In the right leg of a small boxing robot, a push at the waist must become a backward kick of a drive wheel. Measure in mm: x outward from the robot's middle, y rearward, z up from the floor.

1. Pivot: 1.5 mm steel pin at y −3, z 26, between faces at x 8.4 and 13.2. Swing 17.5°.
2. The upper end passes slots at x 9.9 to 11.7, in the deck (z 35.7, y −6.6 to 4.1) and the hip (z 42.4 to 43.5, y −4.3 to 4.15; the front end of this slot stops the swing). A rotor wall above z 43.8 pushes it forward from y 3.8, with 1.3 N at most.
3. Wheel: 4.8 wide, centred at x 13.5, on a 2 × 8 axle at y −6.4, z 3.8. Its 14 ratchet teeth measure 5.4 over tips, 4.4 at roots, in a ring on each side of a tyre 7.6 across and 2 wide. It must lock during the kick and roll on the return.
4. Return spring: 2.8 outside, axis x 11.3, z 19.5, front end y −2.4, 0.3 to 0.5 N.
5. 200,000 a year.

The kick has to lock the wheel and the return has to free it, with no extra pieces. I let the floor do the switching. The axle sits in slots 2.2 mm wide with 0.6 mm of float. Rolled back, the wheel's teeth clear two pawls by 0.2 mm; dragged forward, they meet them about 0.4 mm deep. The pawls are part of the fork.

Acetal suits this: it slides on the steel pin and axle, and it moulds the pawls directly. The fork's cheeks are 1 mm thick and 5.2 mm apart, which leaves 0.2 mm each side of the wheel. The shank cranks 1.7 mm outward, toward the wheel's centre.

The slots leave room for a blade only 1.2 mm thick, so I make it 2.8 mm deep in the direction of the push. 1.3 N × 22 mm = 29 N·mm gives 18 MPa, well within acetal. Two lips on the shank hold the spring's front end.

The model, in CadQuery:

```python
"""Right lever, in the robot's frame: it lies at negative x, so outward is -x here."""

import math
import cadquery as cq

PLAY = 0.2  # running fits, on the diameter
LEAD_IN = 0.3  # chamfer at the mouth of a bore
PIN = 1.5
FOOT_X = 13.5
LEVER_AT, LEVER_SWING, LEVER_HUB, LEVER_HUB_X = (-3, 26), 17.5, 4.0, (8.6, 13.0)
BLADE_X, BLADE_BACK, BLADE_W, BLADE_TOP = (10.2, 11.4), 3.8, 2.8, 48.2
BLADE_KNEES = [(-0.5, 35.2), (BLADE_BACK, 41)]
SHANK_W, SHANK_X, SHANK_CRANK = 2.6, (9.8, 12.8), (17, 10)
TYRE_D = 7.6
AXLE_D = 2.0
FLOAT, CHEEK, FORK_GAP, FORK_TOP, FORK_BOTTOM, FORK_REACH = 0.6, 1.0, 5.2, 4.3, -2.1, (-4.2, 2.2)
PAWL = [(-4.2, -0.22), (-2.92, 0), (-2.92, 0.12), (-3.6, 1.1), (-4.2, 1.1)]
PAWL_W = 1.3
SPRING_Z = 19.5
SPRING_D = 2.8
SPRING_Y = (-2.4, 4.1)
SPRING_PLAY = 0.3
SPRING_LIP = (1.0, 0.8)

LEAN = math.radians(LEVER_SWING / 2)
FRONT_AXLE = (FOOT_X, LEVER_AT[0] - (LEVER_AT[1] - TYRE_D / 2) * math.tan(LEAN), TYRE_D / 2)


def at_x(x):
    """A workplane across the x axis, drawn on in (y, z)."""
    return cq.Workplane("YZ", origin=(x, 0, 0))


def on_fork(x):
    """A workplane at x in the fork's frame (origin on the free axle, up toward the pivot)."""
    return cq.Workplane(cq.Plane(origin=(x, *FRONT_AXLE[1:]), xDir=(0, math.cos(LEAN), -math.sin(LEAN)), normal=(1, 0, 0)))


def blade_outline():
    back = [(LEVER_AT[0] + BLADE_W / 2, LEVER_AT[1]), *BLADE_KNEES, (BLADE_BACK, BLADE_TOP)]
    return back + [(y - BLADE_W, z + 0.6 * (0 < k < 3)) for k, (y, z) in reversed(list(enumerate(back)))]


def shank(fork_x):
    """The leaning bar from the hub down to the fork, cranked outward on its way."""
    top, bottom = LEVER_AT[1], FRONT_AXLE[2] + FORK_TOP + 0.6
    y = LEVER_AT[0] - (top - bottom) * math.tan(LEAN)
    x0, x1 = fork_x[0] + 1, FOOT_X + 1.6
    front = [
        (SHANK_X[0], top), (SHANK_X[1], top), (SHANK_X[1], SHANK_CRANK[0]), (x1, SHANK_CRANK[1]),
        (x1, bottom), (x0, bottom), (x0, SHANK_CRANK[1]), (SHANK_X[0], SHANK_CRANK[0]),
    ]
    side = [
        (LEVER_AT[0] - SHANK_W / 2, top), (LEVER_AT[0] + SHANK_W / 2, top),
        (y + SHANK_W / 2, bottom), (y - SHANK_W / 2, bottom),
    ]
    return (
        cq.Workplane("XZ").polyline(front).close().extrude(20, both=True)
        .intersect(at_x(0).polyline(side).close().extrude(20))
    )


def fork_gap(reach=8):
    y = FRONT_AXLE[1] + FORK_REACH[0] - 0.2
    return (
        cq.Workplane(origin=(FOOT_X - FORK_GAP / 2, y, 0))
        .box(FORK_GAP, reach - y, FRONT_AXLE[2] + FORK_TOP, centered=False)
    )


def leg_lever():
    """Cranked lever: the rotor pushes its blade, and its fork carries the floating wheel and two pawls"""
    fork_x = (FOOT_X - FORK_GAP / 2 - CHEEK, FOOT_X + FORK_GAP / 2 + CHEEK)
    hub_length = LEVER_HUB_X[1] - LEVER_HUB_X[0]

    lever = at_x(BLADE_X[0]).polyline(blade_outline()).close().extrude(BLADE_X[1] - BLADE_X[0])
    lever = lever.union(at_x(LEVER_HUB_X[0]).moveTo(*LEVER_AT).circle(LEVER_HUB / 2).extrude(hub_length))
    lever = lever.union(shank(fork_x))

    cheek = [
        (FORK_REACH[0], -0.4), (FORK_REACH[0] + 2, FORK_BOTTOM), (FORK_REACH[1] - 1, FORK_BOTTOM),
        (FORK_REACH[1], FORK_BOTTOM + 1), (FORK_REACH[1], FORK_TOP + 1.3), (-2.2, FORK_TOP + 1.3), (FORK_REACH[0], 2.4),
    ]
    lever = lever.union(on_fork(fork_x[0]).polyline(cheek).close().extrude(fork_x[1] - fork_x[0]))
    lever = lever.cut(fork_gap())
    for x in (FOOT_X - FORK_GAP / 2, FOOT_X + FORK_GAP / 2 - PAWL_W):
        lever = lever.union(on_fork(x).polyline(PAWL).close().extrude(PAWL_W))
    lever = lever.cut(on_fork(0).center(-FLOAT / 2, 0).slot2D(FLOAT + AXLE_D + PLAY, AXLE_D + PLAY).extrude(20))

    lever = lever.cut(at_x(LEVER_HUB_X[0]).moveTo(*LEVER_AT).circle((PIN + PLAY) / 2).extrude(hub_length))
    lever = lever.faces("<X").edges(cq.selectors.RadiusNthSelector(0)).chamfer(LEAD_IN)

    (y, _), half, (long, thick) = SPRING_Y, (SPRING_D + SPRING_PLAY) / 2, SPRING_LIP
    lip = [(y - 1.5, half + thick), (y + long, half + thick), (y + long, half + 0.1), (y, half)]  # the spring's seat, between two lips
    seat = [(a, SPRING_Z + b) for a, b in lip] + [(a, SPRING_Z - b) for a, b in reversed(lip)]
    return lever.union(at_x(SHANK_X[0]).polyline(seat).close().extrude(SHANK_X[1] - SHANK_X[0]))


result = leg_lever().mirror("YZ")
```
